Each front wheel of a small robot steers on a plumb kingpin. The knuckle carries the wheel's stub axle round that pin. Two a year.

Datum: the kingpin's axis, at the height of the wheel centre.
- It turns 30 degrees each way round a fixed block 25 mm square. With its bush flanges the block is 50 mm high.
- The pin has an 11.9 mm shank that enters from below. Its shoulder is drawn up against the knuckle by an M8 nut on top.
- The stub axle has a 12 mm spigot and points level and outward. The wheel's hub begins 65 mm from the axis and its middle is at 90 mm.
- A steering arm of 5 mm plate, 25.3 to 30.3 mm above the datum, is fixed to the knuckle and leads forward.
- Wheel load is 100 N, three times that on bumps. A kerb met at full speed pushes the wheel back with an estimated 535 N.

The part is a fork round the block, cut from 5 mm S355MC and bent twice, which costs far less than a machined block. The cheeks stand 50.6 mm apart, so 0.6 mm of play is left over the bushes. The web's inner face is 22 mm from the axis and clears the block's turning corner, at 17.7 mm.

Steering forces leave through the upper cheek only. It is 40 mm wide, level with the arm for a straight weld; the lower cheek needs just 22 mm, and the web tapers between them. The lower eye is 12 mm for the shank. The upper is 8.05 mm, so the pin's shoulder seats on it. Both are reamed in line after welding.

The kerb case decides the thickness and the steel. It twists the web with 535 × 0.0655 plus half of 535 × 0.0245, about 42 N·m. Just above the stub the web is 35 mm wide, so the shear is about 42,000 × 3.26 / (35 × 5²), or 156 MPa. S235 yields in shear at 0.58 × 235, or 136. A web of S235 would be overloaded by 15%, and a kerb would leave it twisted. The sheet is therefore S355MC, which takes the same bends and yields in shear at 205. That leaves a factor of 1.3, which is a thin margin and must be tested.

The part in build123d (millimetres):

```python
"""Knuckle. A fork round the pivot block.

The origin is on the web's outer face, on the stub's axis; y is up, and z points inward to the kingpin's axis, 27 mm away.
"""

from build123d import *

TAP_RUN = 2  # a blind hole is drilled so much deeper than its thread
BLOCK_L = 46
PIVOT_D = 12
BUSH_FLANGE = 2
FORK = BLOCK_L / 2 + BUSH_FLANGE + 0.3  # half the room between the cheeks
PIN_HOLE = 8.05
KNUCKLE_W = 40
KNUCKLE_LOWER_W = 22
KNUCKLE_T = 5  # in S355MC; a kerb would leave S235 twisted
KNUCKLE_WEB = 22
KNUCKLE_NOSE = 12
STUB_D = 12
ZP = (0, 0, 1)


def outline(points, radius=0):
    """A closed outline with rounded corners."""
    with BuildSketch() as sketch:
        with BuildLine():
            Polyline(*points, close=True)
        make_face()
        if radius:
            fillet(sketch.vertices(), radius)
    return facing_up(sketch.sketch)


def facing_up(sketch):
    face = sketch.face()
    return face if face.normal_at().Z > 0 else -face


def lathed(profile):
    """The solid that a profile of (radius, z) sweeps about z."""
    with BuildPart() as part:
        with BuildSketch(Plane.XZ):
            add(outline(profile))
        revolve(axis=Axis.Z)
    return part.part


def bore(start, direction, d, depth, core=None):
    """A round hole from a point; with core it is blind, and the tap drill runs on to its point."""
    profile = [(0, 0), (d / 2, 0), (d / 2, depth), (0, depth)]
    if core:
        profile[-1:] = [(core / 2, depth), (core / 2, depth + TAP_RUN), (0, depth + TAP_RUN + 0.3 * core)]
    return lathed(profile).moved(Location(Plane(start, z_dir=direction)))


def fold(middle, direction, width, height, t):
    """A flange that leaves a sheet lying on z = 0 at middle, and bends up with an inner radius of t."""
    with BuildPart() as part:
        plane = Plane((*middle, 0), x_dir=direction, z_dir=Vector(direction).cross(Vector(ZP)))
        with BuildSketch(plane):
            with Locations((0, 2 * t)):
                Circle(2 * t)
                Circle(t, mode=Mode.SUBTRACT)
            Rectangle(2 * t, 2 * t, align=Align.MIN, mode=Mode.INTERSECT)
            with Locations((t, 2 * t)):
                Rectangle(t, height - 2 * t, align=Align.MIN)
        extrude(amount=width / 2, both=True)
    return part.part


flat, axis = FORK - KNUCKLE_T, KNUCKLE_T + KNUCKLE_WEB
with BuildPart() as part:
    extrude(outline([(-KNUCKLE_LOWER_W / 2, -flat), (KNUCKLE_LOWER_W / 2, -flat), (KNUCKLE_W / 2, flat), (-KNUCKLE_W / 2, flat)]), KNUCKLE_T)
    Hole(STUB_D / 2 + 0.1)
    for s, width, d in ((-1, KNUCKLE_LOWER_W, PIVOT_D), (1, KNUCKLE_W, PIN_HOLE)):
        add(fold((0, s * flat), (0, s, 0), width, axis + KNUCKLE_NOSE, KNUCKLE_T))
        add(bore((0, s * FORK, axis), (0, s, 0), d, KNUCKLE_T), mode=Mode.SUBTRACT)

result = part.part
```
